Under the chassis of an outdoor electric transporter hangs an open bay with 84 V circuit boards, and this part closes it from below against spray, on a foam gasket 4.5 mm wide and 3 mm thick that must be squeezed to 2 mm. With x from the machine's middle, y rearward from the axle and heights from the bay's rim, the rim is 3 mm wide and 160 mm across from y = -83 to 131, with a nose in front that tapers from 111 to 91 mm and ends at y = -97; M4 threads level with the rim lie at (±61, -89.5), (±46, 137.5), (±86.5, -41) and (±86.5, 70), and at the first two pairs a 2 mm tongue of the body shells lies under the thread and is clamped too. Axle clamps begin at x = ±82 between y = -30 and 30, a loudspeaker stands 21 mm below the rim, and 20,000 are needed a year.

The gasket seals only if the gap is right all round, so the screws must pull against hard stops. At the front and rear pairs the shells' 2 mm tongues are those stops. At the four side screws the lid has its own 2 mm bosses, so the foam is squeezed by a third everywhere.

PC-ABS V0 is chosen because the lid encloses live 84 V boards. It is injection moulded and opens straight up and down.

The plate is 2 mm thick and would bow between screws 173 mm apart. A skirt, 8 mm deep and about 2 mm thick, stiffens its edge on the side away from the gasket. Three cross ribs, 1.4 mm thick and 6 mm high, stiffen the span: two in line with the side screws and one midway. The eight screw lugs are 3 mm thick with 4.5 mm holes. The skirt ends 12 mm below the rim, clear of the loudspeaker, and its sides stay inside the axle clamps.

CAD program (FreeCAD, mm):

```python
"""Bay lid. x and y are the brief's; z counts up from the middle of the axle, so the bay's rim lies at z = -6.3."""

import math
import FreeCAD as App
import Part
from FreeCAD import Vector

HANDS = (1, -1)  # left, right
FRAME_HALF = 128
FRAME_FRONT = -84
FRAME_REAR = 132
FRAME = [(46, -98, 6), (56, FRAME_FRONT, 6), (104, FRAME_FRONT, 10), (FRAME_HALF, -66, 10), (FRAME_HALF, 100, 10), (94, FRAME_REAR, 10)]
BAY_X = 81
RIM_Z = -6.3
BAY = [*FRAME[:2], (BAY_X, FRAME_FRONT, 6), (BAY_X, FRAME_REAR, 6)]
LUG_R, LUG_OUT = 5, 5.5  # a lug for an M4 screw, and how far that stands off the wall
LOW_LUGS, SIDE_LUGS = [(61, FRAME_FRONT - LUG_OUT), (46, FRAME_REAR + LUG_OUT)], [(BAY_X + LUG_OUT, y) for y in (-41, 70)]
TONGUE_T = 2
BAY_LID_T = 2


def tan(degrees):
    return math.tan(math.radians(degrees))


def polar(r, degrees, centre=(0, 0)):
    return centre[0] + r * math.cos(math.radians(degrees)), centre[1] + r * math.sin(math.radians(degrees))


def rect(u0, u1, v0, v1):
    return [(u0, v0), (u1, v0), (u1, v1), (u0, v1)]


def both(points):
    """The points and their mirror images."""
    return [*points, *((-p[0], *p[1:]) for p in reversed(points) if p[0])]


def spun(points, degrees, centre=(0, 0)):
    return [(*polar(p[1], degrees + 90, polar(p[0], degrees, centre)), *p[2:]) for p in points]


def grown(corners, grow):
    """The corners of a counterclockwise polygon that is grown all round: place, radius, and the ways in and out."""
    flat = [Vector(c[0], c[1], 0) for c in corners]
    for k, corner in enumerate(corners):
        come, go = flat[k] - flat[k - 1], flat[(k + 1) % len(flat)] - flat[k]
        come.normalize()
        go.normalize()
        point = flat[k] + (come + go).cross(Vector(0, 0, 1)) * (grow / (1 + come.dot(go)))
        radius = corner[2] if len(corner) > 2 else 0
        yield point, radius and max(radius + math.copysign(1, come.cross(go).z) * grow, 0.3), come, go


def sketch(corners, at, grow=0):
    """A polygon at height at, with corners of radius 0 (or a corner's own third number), grown all round."""
    bends = []
    for point, radius, come, go in grown(corners, grow):
        point.z = at
        if radius:
            turn = come.getAngle(go)
            reach, crown = radius * math.tan(turn / 2), radius / math.cos(turn / 2) - radius
            inward = go - come
            inward.normalize()
            bends.append([point - come * reach, point + inward * crown, point + go * reach])
        else:
            bends.append([point])
    edges = []
    for bend, after in zip(bends, bends[1:] + bends[:1]):
        if len(bend) > 1:
            edges.append(Part.Arc(*bend).toShape())
        edges.append(Part.LineSegment(bend[-1], after[0]).toShape())
    return Part.Wire(edges)


def pad(outline, start, end, draft=0, grow=0):
    """Extrudes a polygon from start to end. It narrows on its way by the draft."""
    base = sketch(outline, start, grow)
    if not draft:
        return Part.Face(base).extrude(Vector(0, 0, end - start))
    return Part.makeLoft([base, sketch(outline, end, grow - abs(end - start) * tan(draft))], True, True)


def boss(centres, d, start, end):
    """Round bosses, d across, from start up to end."""
    return [Part.makeCylinder(d / 2, end - start, Vector(x, y, start)) for x, y in centres]


def lugs(places, root=LUG_OUT + 2.5):
    """Each runs from the nearest wall of the bay round its screw."""
    lug = [(-root, -LUG_R), (LUG_R, -LUG_R, LUG_R - 0.1), (LUG_R, LUG_R, LUG_R - 0.1), (-root, LUG_R)]
    return [spun(lug, 0 if x > BAY_X else math.copysign(90, y), (x, y)) for x, y in places]


top = RIM_Z - TONGUE_T
low = top - BAY_LID_T

lid = pad(both(BAY), top, low - 8, 1, grow=-0.3)
hollow = pad(both(BAY), low, low - 8, -1, grow=-2.3)
ribs = [pad(rect(-BAY_X, BAY_X, y - 0.7, y + 0.7), low, low - 6, 0.5) for y in (-41, 15, 70)]
lid = lid.cut(hollow.cut(ribs))

ears = [pad([(hand * x, *rest) for x, *rest in lug], top, low - 1) for hand in HANDS for lug in lugs(LOW_LUGS + SIDE_LUGS, LUG_OUT + 1.5)]
lid = lid.fuse(ears + boss(both(SIDE_LUGS), 8.4, top, RIM_Z)).removeSplitter()
lid = lid.cut(boss(both(LOW_LUGS + SIDE_LUGS), 4.5, low - 1, RIM_Z))

result = lid.removeSplitter()
Part.show(result)
```
